A plate carrier leaves an instrument through an opening that must otherwise be covered. The carrier itself pushes this flap open; a spring shuts it. Datum: hinge axis at the flap's middle, flap upright, y inward, z up (mm).

- Opening: x -74 to 86, z 8.5 to 46, in a face at y 5.
- Hinge: 2 mm rod in lugs from x ±85.5 outward, and in three straps 8.5 wide and 5 thick at x 0 and ±20.
- Rubber stops: tips at y 2.5, z 55.5, x -81 and 52. They meet a 1 mm black lining stuck to the flap.
- Carrier: side rims 3 wide underneath, centred on x -65.5 and 75.5. Its underside passes 10 above the axis while the flap lies level.
- Spring: at x -83.5, anchored at y 53, z 11; pulls 1.4 N shut and 2.8 N open. The face has a slot for it and its arm, x -86.2 to -80.8, z 3.5 to 18.

It swings 90°, and 10° more by hand. A housing overhangs at z 63. 1,000 a year.

Because the carrier does the opening, the flap needs two firm tracks for it and a spring arm that works at both ends of the swing.

It is an ABS moulding, a bowed 2 mm shell 180 mm wide. Two ribs under the carrier's rims reach 10 mm inward from the axis. With the flap level they point up and just meet the carrier's underside.

The spring hooks into a fin, in an eye 11 mm inward and 7.5 mm above the axis. Open, the lever is 11 mm: 2.8 x 11 = 31 N mm, against about 13 N mm of weight (an estimated 45 g at 30 mm). Shut, it is 6.6 mm and still holds the flap on its stops.

Upright ribs end at y 1.5, so the lining's face lies at 2.5, where the stops are. The heel, 4.2 mm below the axis, meets the frame at 100°. Notches 9 mm wide clear the straps. Slides core the rod's bore and the eye.

The part in FreeCAD (millimetres):

```python
"""Flap."""

import math

import FreeCAD as App
import Part
from FreeCAD import Vector

DRAFT = 0.6
CORNER = 1  # inside radius where the walls of a moulding meet
SPRING_X = -135.5  # this and LEAF_X, the hinge's middle, are measured from the middle of the instrument
LEAF_X, LEAF_HALF, LEAF_WALL = -52, 90, 2
LEAF_BOW, LEAF_RIM, LEAF_HEEL = (-1.5, -5), 4, 4.2  # outer face at the ends and in the middle; rim and heel from the hinge
FLAP_HIGH = 61
LUG_X = 85.5
LUG_R = 3
PIN_D = 2
KNUCKLE_BORE = 9
STRAP_XS, STRAP_W, STRAP_R, HEEL_RIB = (-20, 0, 20), 8.5, 2.5, 76  # straps hold the flap's rod where its heel bears on the frame
LINING_T, LINING_Y = 1, 2.5
CAM_XS, CAM_Z, CAM_Y = (-64.7, 74.7), (11, 36), 10  # ribs that the carrier rides on
FIN_Z, FIN_EYE, FIN_BOX, FIN_BOX_WALL = (4, 11), (11, 7.5), (7, 15), 1  # the box round the fin: its width, and its end from the hinge


def about(middle, size):
    return middle - size / 2, middle + size / 2


def inset(span, by):
    return span[0] + by, span[1] - by


def pad(x, z, foot, tip):
    """A drafted rectangular boss, rib or pocket, that narrows from y = foot to y = tip."""
    x, z = sorted(x), sorted(z)
    by = abs(tip - foot) * math.tan(math.radians(DRAFT))
    ends = [(foot, x, z), (tip, inset(x, by), inset(z, by))]
    (y1, x1, z1), (y2, x2, z2) = sorted(ends, key=lambda end: end[0])
    return Part.makeWedge(x1[0], y1, z1[0], z2[0], x2[0], x1[1], y2, z1[1], z2[1], x2[1])


def blended(room, rim, r=CORNER):
    """The room inside a moulding, with all its edges rounded but those in the plane of its rim."""
    return room.makeFillet(r, [e for e in room.Edges if abs(e.CenterOfMass.y - rim) > 0.01])


def edges_in(part, x, y, z):
    """The edges that lie wholly within these spans."""
    room = App.BoundBox(min(x), min(y), min(z), max(x), max(y), max(z))
    return [e for e in part.Edges if room.isInside(e.BoundBox)]


def rod(x, d, y=0, z=0):
    """A cylinder along x, with its seam towards +y."""
    cylinder = Part.makeCylinder(d / 2, max(x) - min(x))
    cylinder.Placement = App.Placement(Vector(min(x), y, z), App.Rotation(Vector(1, 1, 1), 120))
    return cylinder


def bow(half, ends, middle, z, wall=0):
    """All that lies behind an upright bowed face, or behind the inside of its wall."""
    radius = (half**2 + (ends - middle) ** 2) / (2 * (ends - middle))
    return Part.makeCylinder(radius - wall, z[1] - z[0], Vector(0, middle + radius, z[0]))


def leaf_shell(high, rim_top):
    """The flap's bowed shell, with its knuckles; it stands shut, about its hinge."""
    z, back = (-LEAF_HEEL, high), LEAF_BOW[1] - 1
    leaf = pad((-LEAF_HALF, LEAF_HALF), z, back, LEAF_RIM)
    leaf = leaf.common(bow(LEAF_HALF, *LEAF_BOW, inset(z, -1)))
    inside = bow(LEAF_HALF, *LEAF_BOW, inset(z, -5), LEAF_WALL)
    room = pad(inset((-LEAF_HALF, LEAF_HALF), LEAF_WALL), (z[0] - 2, rim_top), LEAF_RIM, back)
    leaf = leaf.cut(blended(room.common(inside), LEAF_RIM))
    for s in (-1, 1):
        leaf = leaf.cut(pad((s * (LUG_X - 0.3), s * (LEAF_HALF + 2)), (z[0] - 2, LUG_R + 2), LEAF_RIM, back))
        leaf = leaf.fuse(rod((s * (LUG_X - 0.5), s * (LUG_X - KNUCKLE_BORE - 1)), 2 * LUG_R))
    return leaf.removeSplitter()


middle, face, fin = bow(LEAF_HALF, *LEAF_BOW, (-10, 70), LEAF_WALL / 2), LEAF_BOW[1], SPRING_X - LEAF_X

box = about(fin, FIN_BOX[0]), (LUG_R + 2.2, FIN_BOX[1])
fin_box = pad(*box, face, LEAF_RIM)
fin_box = fin_box.cut(pad(inset(box[0], FIN_BOX_WALL), (0, FIN_BOX[1] - FIN_BOX_WALL), LEAF_RIM, face))
ribs = [pad(about(0, HEEL_RIB), (-LUG_R, -PIN_D / 2 - 0.1), face, 1.5)]  # bears on the rod when the flap is pressed against its stop
for x in (-78, -39, 0, 39, 78):  # the lining is stuck to these
    ribs.append(pad(about(x, 1.4), (LUG_R + 2, FLAP_HIGH - 1), face, LINING_Y - LINING_T))
for x in CAM_XS:
    ribs.append(pad(about(x, 2.2), CAM_Z, face, CAM_Y))
fin_rib = pad(about(fin, 2.2), FIN_Z, face, FIN_EYE[0] + 2.5)
ribs.append(fin_rib.cut(rod(about(fin, 4), 2, *FIN_EYE)))
ribs = fin_box.multiFuse(ribs).common(middle)

flap = leaf_shell(FLAP_HIGH, FLAP_HIGH - LEAF_WALL).fuse(ribs).removeSplitter()
for x in CAM_XS:
    flap = flap.makeFillet(CORNER, edges_in(flap, about(x, 3), (LEAF_BOW[1] + LEAF_WALL, 0), inset(CAM_Z, -1)))
flap = flap.cut(rod((-LUG_X, LUG_X), PIN_D + 0.2))
for x in STRAP_XS:
    flap = flap.cut(pad(about(x, STRAP_W + 0.5), (-LEAF_HEEL - 1, 0), LEAF_RIM, -STRAP_R - 1.1))

result = flap.removeSplitter()
Part.show(result)
```
